Slotted aluminium profiles, 45 mm square in module, meet at right angles in a machine's table, and another meets a steel post of the same width above its operator console. This piece ties such a pair together in the inner corner.

- Datum: the corner where the two faces meet.
- One M8 screw into each face. On the console's post the thread is fixed 22.5 mm from the corner. The profile that meets this post lies crosswise, so its slot crosses the bracket's leg, also 22.5 mm from the corner. In the table both slots run along the legs, and the nuts slide to suit.
- The narrowest faces are 45 mm wide, with the slot in the middle. Nothing may stand past their edges.
- Worst load: the hanging console pulls one leg off its face with 300 N.
- Dry workshop, wood dust.
- 108 a year.

A bent strip of 3 mm S235 does this with two laser-cut holes and one fold. A machined angle would add nothing at 300 N: with the screw 19.5 mm from the inside of the bend, the leg sees 300 x 19.5 = 5,850 N·mm, or 111 MPa across its 35 mm width.

Both 9 mm holes sit 22.5 mm from the outer corner, so either leg fits the post's fixed thread, the other meets the slot that crosses it, and the bracket has no wrong way round. The inner bend radius is 3 mm, which leaves flat metal under a 14 mm screw head.

The legs are 42 mm long, so the one that lies across the console's profile ends 3 mm inside its edge. At 35 mm wide, the strip stays 5 mm inside each edge of a 45 mm face that it runs along. Black paint covers it.

The model, in CadQuery:

```python
"""Corner bracket."""

import cadquery as cq

CLEAR = {4: 4.5, 5: 5.5, 6: 6.6, 8: 9, 10: 11, 12: 13.5, 16: 17.5, 20: 22}
GRID = 45
TAB_T = 3
TAB_W = 35
CORNER_LEG, CORNER_HOLE = 42, GRID / 2

part = (
    cq.Workplane("XZ")
    .polyline([
        (0, 0),
        (CORNER_LEG, 0),
        (CORNER_LEG, TAB_T),
        (TAB_T, TAB_T),
        (TAB_T, CORNER_LEG),
        (0, CORNER_LEG),
    ])
    .close()
    .extrude(TAB_W / 2, both=True)
)
part = part.edges("|Y").edges(cq.selectors.NearestToPointSelector((TAB_T, 0, TAB_T))).fillet(TAB_T)
part = part.edges("|Y").edges(cq.selectors.NearestToPointSelector((0, 0, 0))).fillet(2 * TAB_T)

part = part.cut(cq.Workplane("YZ").center(0, CORNER_HOLE).circle(CLEAR[8] / 2).extrude(TAB_T))
part = part.cut(cq.Workplane("XY").center(CORNER_HOLE, 0).circle(CLEAR[8] / 2).extrude(TAB_T))

result = part
```
